- Cover over the battery opening in the deck of an outdoor robot. It must keep rain out and open by hand.
- Datum: centre of the opening; x along the deck, y toward the latch.
- Opening: 324 × 264 mm, corner radius 8 mm. A foam gasket 8 mm wide surrounds it and pushes up with about 145 N when squeezed.
- Two hinges at x ±122: axis at y −152, leaves screwed down on the cover with M4 at x ±109 and ±135, y −125.
- Latch: 20 mm threaded body at y 112; it pulls down at that one point.
- A stiffening bar, 300 × 15 mm, will be bonded underneath at y 66.
- Hinges begin 7 mm from their axis, toward the cover.
- Rain, sun, and hands on the edges.
- Ten a year.

One latch has to close a gasket all round, so the cover must be flat and fairly stiff. The bonded bar keeps the free corners down, which lets the cover stay a plain 2.5 mm sheet of 5052 without bent edges.

It measures 350 × 290 mm and laps the opening by 13 mm on every side. The gasket takes 8 mm of that, and the last 5 mm form a rim that sheds water and gives fingers a hold. On the hinge side the edge lies at y −145, just where the hinges begin.

Four 5.4 mm holes take M4 clinch nuts, because 2.5 mm of aluminium is too thin for a thread that carries a hinge. A 20.3 mm hole passes the latch.

The corners have a 12 mm radius. Since people handle the rim, its edges are broken on the router after laser cutting, and then the sheet is powder-coated.

The model, in build123d:

```python
"""Hatch."""

from build123d import *

CLINCH_HOLE = {4: 5.4, 5: 6.4}
DECK_Z = 555
DECK_T = 2.5
HATCH_X = 175
HATCH_Y = 145
HINGE_X = 122
HINGE_PAIR = 26
HINGE_SCREWS = (-19, 27)
HINGE_AXIS = (-HATCH_Y - 7, DECK_Z + 12)
LATCH_Y, LATCH_D = 112, 20


def holes(d, points):
    """Through holes along z."""
    with Locations(*points):
        Hole(d / 2)


HINGE_XS = [s * HINGE_X + k * HINGE_PAIR / 2 for s in (-1, 1) for k in (-1, 1)]
HATCH_CLINCH = [(x, HINGE_AXIS[0] + HINGE_SCREWS[1]) for x in HINGE_XS]

with BuildPart() as hatch:
    with BuildSketch():
        RectangleRounded(2 * HATCH_X, 2 * HATCH_Y, 12)
    extrude(amount=DECK_T)
    holes(CLINCH_HOLE[4], HATCH_CLINCH)
    holes(LATCH_D + 0.3, [(0, LATCH_Y)])

result = hatch.part
```
